On the piston of a small air gripper, a soft ring magnet of rubber-bonded ferrite, 19 x 12 x 2.5 mm, needs a cover that keeps it in place without squeezing it, 3,000 a year. With the top of the piston's 11.85 mm hub as datum, the magnet's upper face lies at 0.7 mm and the rod's shoulder, flat to 8.8 mm across, bears down at 1.6 mm with about 1,900 N of bolt clamping, its 6.96 mm spigot passing through to the piston. A rubber stop ring, 14 x 9 x 1.5 mm, surrounds the rod from that shoulder up and hits the end of the 20 mm bore with up to 220 N, and the magnet has to trip switches outside the cylinder.

The bolt's force has to run past the magnet, not through it. A hub of 11.85 mm, 0.8 mm long, enters the magnet's bore and stands on the piston's hub, which leaves the magnet 0.1 mm of play under a 19 mm disc.

6061 aluminium doesn't divert the field from the switches, and it bears the clamping: the rod's shoulder presses on a ring from 7.6 to 8.8 mm, 1,900 / 15.5 = about 123 MPa. All faces are round, so the piece is turned from bar.

The disc's upper side has a seat 15 mm wide and 0.7 mm deep. The rubber ring has 0.5 mm all round to bulge into and stands 0.8 mm proud, so it reaches the end of the bore before the rim does. The web under it is 0.8 mm thick. The 7 mm hole locates the piece on the rod's spigot.

The part in build123d (millimetres):

```python
"""Magnet holder."""

from build123d import *

LEAD_IN = 0.3  # chamfer of bores, pilots and spigots
EDGE_BREAK = 0.2
BUMPER_D = 14
MAGNET_D, MAGNET_BORE, MAGNET_T = 19, 12, 2.5
MAGNET_PLAY = 0.1  # the bolt doesn't clamp the magnet
HUB_D, HUB_L = MAGNET_BORE - 0.15, 1.8
PILOT_D = 7
HOLDER_D, HOLDER_WEB = MAGNET_D, 0.8
HOLDER_HUB_L = MAGNET_T + MAGNET_PLAY - HUB_L  # locates it in the magnet
BUMPER_SEAT_D, BUMPER_SEAT_DEPTH = BUMPER_D + 1, 0.7  # leaves the bumper room to bulge
HOLDER_T = HOLDER_HUB_L + HOLDER_WEB + BUMPER_SEAT_DEPTH
ON_BASE = (Align.CENTER, Align.CENTER, Align.MIN)


def circles(part, d, z):
    """The round edges of diameter d at height z."""
    return part.edges().filter_by(GeomType.CIRCLE).filter_by(lambda e: abs(e.radius - d / 2) < 1e-4 and abs(e.arc_center.Z - z) < 1e-4)


with BuildPart() as holder:
    Cylinder(HUB_D / 2, HOLDER_HUB_L, align=ON_BASE)
    with Locations((0, 0, HOLDER_HUB_L)):
        Cylinder(HOLDER_D / 2, HOLDER_T - HOLDER_HUB_L, align=ON_BASE)

    # the bumper's seat and the rod's pilot
    with Locations((0, 0, HOLDER_T)):
        CounterBoreHole(PILOT_D / 2, BUMPER_SEAT_D / 2, BUMPER_SEAT_DEPTH)

    for d, z in ((HUB_D, 0), (PILOT_D, HOLDER_T - BUMPER_SEAT_DEPTH)):
        chamfer(circles(holder, d, z), LEAD_IN)
    for d, z in ((HOLDER_D, HOLDER_HUB_L), (HOLDER_D, HOLDER_T), (BUMPER_SEAT_D, HOLDER_T)):
        chamfer(circles(holder, d, z), EDGE_BREAK)

result = holder.part
```
